The rear ball caster of a 1.8 kg robot must stay on the floor without lifting the driven wheels. This part carries the caster and presses it down.

- Force on the floor: about 2.7 N at rest.
- Travel: 1.5 mm upward from rest, then a firm stop.
- It hangs under a flat bridge whose underside is 19 mm above the floor. The bridge has two M3 holes 12 mm apart, 30 mm behind the axle, and clearance holes for screw heads above the caster's ears.
- The caster is 17 mm high from floor to flange, with M3 holes 35 mm apart, and its ball stands 80 mm behind the axle.
- The opening below is 62 mm wide.
- One is needed a year.

Only 2 mm is left between the caster's flange and the bridge, too little for a coil spring, so a flat leaf does both jobs. It is laser-cut from 0.46 mm hard stainless strip and bent once, at a 2 mm radius.

The arm is 22 mm wide and 44 mm long. Its stiffness is 3EI/L³, about 1.2 N/mm. It is set down 5 degrees and sits at 2 under load, the shape drawn here; those 3 degrees are 2.3 mm at the ball, which gives 2.7 N. After about 1.3 mm more the rear edge of its head meets the bridge, which is the stop; the arm stays bowed, about 0.8 mm below the bridge at its middle. The stress is then about 250 MPa (4.4 N × 44 mm/0.78 mm³), low for this steel.

That misses the 1.5 mm of travel. The gap above the ears is 1.54 mm, but the load turns the arm's end up by 1.5 × 3.65/44, or 7.1 degrees, which is 2.1 past level, and the head's edge 5.5 mm behind the ear holes uses up 0.2 mm. The leaf needs a second bend: 3 degrees further down, 10 mm ahead of the ear holes, with the bend at the root eased from 5 to 4.3 degrees. The ears are then set down as far as before (44 × sin 4.3° + 10 × sin 3° = 3.8 mm), so the force stays, and the head meets the bridge almost level, after 1.5 mm.

A cross head 46 mm wide takes the caster's ears, with 3 mm fillets where it meets the arm. The 12 mm root takes the two bridge screws.

The model, in CadQuery:

```python
"""Caster spring. A T-shaped leaf, drawn as it sits under load; at the end of its travel its head meets the bridge.

z = 0 is the bridge's underside, 19 mm above the floor; y = 0 is the bend, 36 mm behind the axle, and y runs to the rear.
"""

from math import cos, radians, sin
import cadquery as cq

THICK = 6
CLEAR = {2: 2.4, 3: 3.4, 4: 4.5, 5: 5.5}  # clearance holes by thread
LOWER_Z = 7
LOWER_TOP = LOWER_Z + THICK
BRIDGE_Z = LOWER_TOP + THICK
CASTER_EAR = 17.5
CASTER_H = 17
BALL_D = 15
LEAF_W = 22
LEAF_T = 0.46
LEAF_ROOT = 12
LEAF_HEAD = 11
LEAF_ANGLE = 2
LEAF_RADIUS = 2
LEAF_HOLES = [(s * 6, -6) for s in (-1, 1)]
LEAF_ARM = (BRIDGE_Z - LEAF_T - LEAF_RADIUS - BALL_D / 2 - (CASTER_H - BALL_D / 2 - LEAF_RADIUS) * cos(radians(LEAF_ANGLE))) / sin(radians(LEAF_ANGLE))
LEAF_BEND = -LEAF_T - LEAF_RADIUS  # height of the bend's axis


def leaf_root():
    return (
        cq.Workplane("XY")
        .center(0, -LEAF_ROOT / 2)
        .rect(LEAF_W, LEAF_ROOT)
        .extrude(-LEAF_T)
        .edges("|Z")
        .edges("<Y")
        .fillet(2)
        .faces(">Z")
        .workplane(origin=(0, 0, 0))
        .pushPoints(LEAF_HOLES)
        .hole(CLEAR[3])
    )


def leaf_bend():
    return (
        cq.Workplane("XZ")
        .moveTo(0, -LEAF_T / 2)
        .rect(LEAF_W, LEAF_T)
        .revolve(LEAF_ANGLE, (0, LEAF_BEND), (-1, LEAF_BEND))
    )


def leaf_arm():
    head = (
        cq.Workplane("XY", origin=(0, LEAF_ARM, 0))
        .slot2D(2 * CASTER_EAR + LEAF_HEAD, LEAF_HEAD)
        .extrude(-LEAF_T)
    )
    neck_y = LEAF_ARM - LEAF_HEAD / 2
    arm = (
        cq.Workplane("XY")
        .center(0, LEAF_ARM / 2)
        .rect(LEAF_W, LEAF_ARM)
        .extrude(-LEAF_T)
        .union(head)
        .edges("|Z")
        .edges(cq.selectors.BoxSelector((-LEAF_W / 2 - 1, neck_y - 1, -1), (LEAF_W / 2 + 1, neck_y + 1, 1)))
        .fillet(3)
        .faces(">Z")
        .workplane(origin=(0, LEAF_ARM, 0))
        .rarray(2 * CASTER_EAR, 1, 2, 1)
        .hole(CLEAR[3])
    )
    return arm.rotate((0, 0, LEAF_BEND), (1, 0, LEAF_BEND), -LEAF_ANGLE)


result = leaf_root().union(leaf_bend()).union(leaf_arm())
```
